Between a robot's chest and its ball-shaped head there is a gap that must look like a plain dark neck and hide the posts and cables inside. The underside of the head's yoke is the datum. The chest's round opening, about 72 mm in radius, has its rim 24 mm below it. The head's shell ends 7 mm below it, with an inner radius of 68.5 mm there. Two posts, 50 mm to each side of the centre, have 11 mm spigots that stand 3 mm above their 16 mm shoulders and touch the yoke. Cables pass through a 36 mm hole in the yoke's middle, lined by a rubber grommet whose groove also takes in the 3 mm top of this piece. The piece carries no load beyond wiping with a damp cloth. 200 are needed a year, and it goes on before the yoke.

This is a light cover, open below, at 200 a year: a shallow cup vacuum formed from black ABS, so that scratches don't show another colour.

It is 138 mm across at its foot and 32 mm high, so it dips 8 mm into the chest and no gap shows at eye level. The wall leans in by 4 degrees. That releases it from the tool and brings the radius down to 67.2 mm where the head's shell ends, 1.3 mm clear. The top edge is rounded by 6 mm.

It needs no screws of its own. Its flat top has two 11.5 mm holes that drop over the posts' spigots, and the yoke traps it there. Forming over a raised tool keeps the top thick, so 3.5 mm sheet ends up near the 3 mm that the spigots allow. A 36 mm hole in the middle, in line with the yoke's, lets the cables through.

The part in build123d (millimetres):

```python
"""Neck collar. Its foot lies on z = 0 and the yoke's underside on its top, at z = 32; COLLAR_Z gives both heights above the floor."""

from build123d import *

WALL = 3  # after forming
COLLAR_R, COLLAR_Z, COLLAR_DRAFT = 69, (1054, 1086), 4
NECK_X, NECK_SPIGOT, NECK_WAY = 50, 11, 36  # the posts' places and spigots, and the hole for the cables' grommet


def collar(inset):
    """The neck collar as a solid, this far under its outside."""
    low, high = COLLAR_Z
    with BuildPart() as part:
        with BuildSketch():
            Circle(COLLAR_R - inset)
        extrude(amount=high - low - inset, taper=COLLAR_DRAFT)
        fillet(part.edges().group_by(Axis.Z)[-1], 2 * WALL - inset)
    return part.part


with BuildPart() as neck:
    add(collar(0))
    add(collar(WALL), mode=Mode.SUBTRACT)
    Hole(NECK_WAY / 2)
    with GridLocations(2 * NECK_X, 0, 2, 1):
        Hole((NECK_SPIGOT + 0.5) / 2)

result = neck.part
```
